The rear end of a robot's output shaft needs a bearing in the wall of its motor case, a 1.2 mm aluminium sheet with a 4.25 mm hole. The steel journal is 2.95 mm across, turns at 72 rpm both ways with grease, and loads the bearing with about 20 N when the robot is held; its end stands 2 mm behind the sheet's front face, and a gear wheel passes close to the shaft 6 mm ahead of that face. One goes into each robot, 20,000 a year, and it must not work loose or turn in the sheet.

Running the shaft in the sheet itself would put steel on aluminium over only 1.2 mm. A brass bush gives a better pair and more length.

It is turned from C260, which can be staked without cracking. A 4.2 mm tenon enters the hole, and its end is spread behind the sheet to a lip 5 mm across and 0.4 mm thick. A pin fills the bore meanwhile, or the brass would also swell inward and take up the shaft's play. In front, a collar 5.5 mm across and 1.5 mm long seats square on the sheet and stays far from the wheel.

The bore is 3 mm, for 0.05 mm of play, and runs the full 3.1 mm from lip to collar. The pressure is 20 / (3 x 3.1) = 2.2 MPa, light for greased brass at this speed. Tenon and bore are cut in one set-up, so the shaft sits where the hole puts it.

CAD program (CadQuery, mm):

```python
"""Rear bush. Staked in the motor case."""

import cadquery as cq

T = 1.2  # the motor case's sheet
LIP_T = 0.4
REAR_BORE = 3
REAR_BUSH_D, REAR_BUSH_L, REAR_TENON_D, REAR_LIP_D = 5.5, 1.5, 4.2, 5

result = (
    cq.Workplane("XY")
    .circle(REAR_BUSH_D / 2)
    .extrude(REAR_BUSH_L)
    .faces("<Z")
    .workplane()
    .circle(REAR_TENON_D / 2)
    .extrude(T)
    .faces("<Z")
    .workplane()
    .circle(REAR_LIP_D / 2)
    .extrude(LIP_T)
    .faces("<Z")
    .workplane()
    .hole(REAR_BORE)
)
```
